Two linear actuators lift the cleaning tools of a floor-scrubbing robot. Each hangs from the frame by its upper eye, and this part joins eye and frame.

Datum: the centre of the eye's pin, which lies level.

- Eye: 20 mm wide along the pin, 20 mm in diameter. The pin is a 6 mm shoulder with 30 mm between head and nut.
- Frame: the flat underside of a 20 mm square steel tube, 18 mm above the datum. The tube runs parallel to the pin and is 45 mm long.
- The actuator swings about the pin, to as much as 22° from vertical. Its body, 44 mm wide along the pin, starts 14 mm from the pin's centre.
- Pull: 140 N in use; 1,500 N if the current limit fails.
- Indoor, wet, with detergent.
- 40 a year.

The eye needs support on both sides, so a U of 3 mm steel straddles it. The gap is 21 mm, 0.5 mm a side more than the eye. Outside it measures 27 mm and leaves some end play on the 30 mm shoulder.

The web's upper face lies 18 mm above the pin, flat against the tube for welding. Its underside is at 15 mm, so the eye, with its 10 mm radius, swings 5 mm clear. The legs end 9 mm below the pin. At 22° their corners reach 9 × cos 22° + 9 × sin 22° = 11.7 mm towards the actuator's body, which leaves 2.3 mm. The piece is 18 mm deep, 1 mm less than the tube on each side.

The pin holes are 6.4 mm, with 5.8 mm of metal below them. At 1,500 N the bearing pressure is 1,500 / (2 × 3 × 6) = 42 MPa. Laser cutting and two bends need no special tool for 40 pieces, and S235 welds readily to the frame.

CAD program (CadQuery, mm):

```python
"""Clevis. Takes an actuator's upper eye."""

import cadquery as cq

ACTUATOR_EYE = 20
CLEVIS_DROP = 18
CLEVIS_T = 3
PIN_HOLE = 6.4

x = (ACTUATOR_EYE + 1 + CLEVIS_T) / 2

# the bends have an inner radius of CLEVIS_T
gap = (
    cq.Workplane("XY", origin=(0, 0, -9))
    .box(2 * x - CLEVIS_T, 18, CLEVIS_DROP - CLEVIS_T + 9, centered=(True, True, False))
    .edges(">Z and |Y")
    .fillet(CLEVIS_T)
)
pin = cq.Workplane("YZ").circle(PIN_HOLE / 2).extrude(x + CLEVIS_T, both=True)

clevis = (
    cq.Workplane("XY", origin=(0, 0, -9))
    .box(2 * x + CLEVIS_T, 18, CLEVIS_DROP + 9, centered=(True, True, False))
    .edges(">Z and |Y")
    .fillet(2 * CLEVIS_T)
    .cut(gap)
    .cut(pin)
)

result = clevis
```
